Three of a heavy drone's six rotors turn anticlockwise, seen from above, and each has two folding blades. Design that blade.

- It hangs on a vertical steel sleeve of 7.95 mm diameter, 31 mm from the rotor's axis. The rotor is 762 mm across.
- Between the holder below and the washer above, 6.9 mm are free, but for a rubber ring, 15 x 2.5 mm, that lies in the holder round the sleeve. It stands 0.7 mm proud and rubs on the root's flat underside, which gives the pivot 0.4 N m of friction. The holder is 24 mm wide, with rounded ends about the sleeve.
- Folded, the blade's straight flank must meet a stop. For this it has parallel sides, 11.5 mm to each side of its centre line, out to 16 mm from the sleeve.
- Top speed is 3,900 rpm, with 80 N of lift per blade and a pull of about 1,660 N. Hover with full payload is near 2,400 rpm.
- It opens by itself as the rotor spins up.
- Rain, dust and sun; 12,000 a year, all alike in weight and shape.

A twisted blade in these numbers, each like the next, is a moulding. PA6-GF30 is filled from the root, so the fibres lie along the pull. The mould parts along the blade's mean line.

The root is solid, 24 mm across and 6.6 mm thick, which leaves 0.3 mm of play; the rubber ring takes it up and presses the root against the washer. Round its 8.1 mm hole it sees 1,660 / (15.9 x 6.6) = 16 MPa on average. At the hole's edge it is about three times that, nearly 50 MPa, where moist PA6-GF30 breaks near 100 MPa. The parallel flanks run out to 16 mm, and then the section turns gradually into a wing.

From bolt to tip it measures 350 mm. The chord grows to 66 mm (63 mm seen from above) at 101 mm and narrows towards the tip. The pitch falls from 18 to 10 degrees, because the tip moves faster. The thickness drops from 6.3 to 1.4 mm, which keeps weight near the hub.

Lift bends the root while the pull straightens it. At full speed this is the hardest case, so first mouldings go to a spin test.

The model, in CadQuery:

```python
"""Blade CCW."""

import math
import cadquery as cq

HOLDER_W = 24
ROOT_T = 6.6
ROOT_SLEEVE_D = 8
CAMBER = 0.06
BLADE_ROWS = [(0, 11.5, -11.5, 0, 6.4, 1), (8, 11.5, -11.5, 0, 6.4, 1), (16, 11.5, -11.5, 0, 6.4, 1), (32, 14.5, -14, 6, 5.8, 0.6), (50, 20, -21, 14, 5, 0.2),
              (70, 25, -28, 18, 4.6, 0), (101, 27, -36, 18, 4.4, 0), (125, 26, -34, 17, 4.3, 0), (150, 24, -30, 16, 4.1, 0), (212, 19.5, -24, 13.5, 3.5, 0),
              (260, 16.5, -21, 12, 3, 0), (300, 14, -19, 11, 2.6, 0), (325, 11, -17, 10, 2.3, 0), (340, 6.5, -15, 10, 2, 0), (347, 1.5, -13, 10, 1.7, 0), (350, -4, -11, 10, 1.4, 0)]


def slope(degrees):
    return math.tan(math.radians(degrees))


def blade_point(row, along, side, hand):
    """A point of a blade's section: along the chord from the leading edge, on the upper (1), mean (0) or lower (-1) line."""
    x, lead, trail, pitch, thickness, square = row
    foil = 1.48 * math.sqrt(along) - 0.63 * along - 1.76 * along ** 2 + 1.42 * along ** 3 - 0.51 * along ** 4
    flat = 0.48 * (1 - abs(2 * along - 1) ** 4) ** 0.45
    half = thickness * (square * flat + (1 - square) * foil) + 0.4 * along ** 4
    y = lead + (trail - lead) * along
    camber = CAMBER * (1 - square) * (lead - trail) * 4 * along * (1 - along)
    return (x, hand * y, y * slope(pitch) + camber + side * half)


def blade(hand):
    """hand 1 turns anticlockwise from above. Root and shank are solid: they carry 1660 N at full speed."""
    stations = [(1 - math.cos(math.pi * i / 10)) / 2 for i in range(11)]
    loop = [(along, 1) for along in reversed(stations)] + [(along, -1) for along in stations[1:]]
    sections = []
    for row in BLADE_ROWS:
        points = [cq.Vector(*blade_point(row, along, side, hand)) for along, side in loop]
        sections.append(cq.Wire.assembleEdges([
            cq.Edge.makeSpline(points, parameters=list(range(len(points)))),
            cq.Edge.makeLine(points[-1], points[0]),
        ]))
    r, half = HOLDER_W / 2, ROOT_T / 2
    root = (
        cq.Workplane("XZ")
        .polyline([(0, -half), (r - 0.6, -half), (r - 0.1, 0.6 - half), (r, 0), (r - 0.1, half - 0.6), (r - 0.6, half), (0, half)])
        .close()
        .revolve(360, (0, 0, 0), (0, 1, 0))
    )
    bore = cq.Workplane("XY").circle(ROOT_SLEEVE_D / 2 + 0.05).extrude(ROOT_T, both=True)
    return cq.Workplane(obj=cq.Solid.makeLoft(sections)).union(root).cut(bore)


result = blade(1)
```
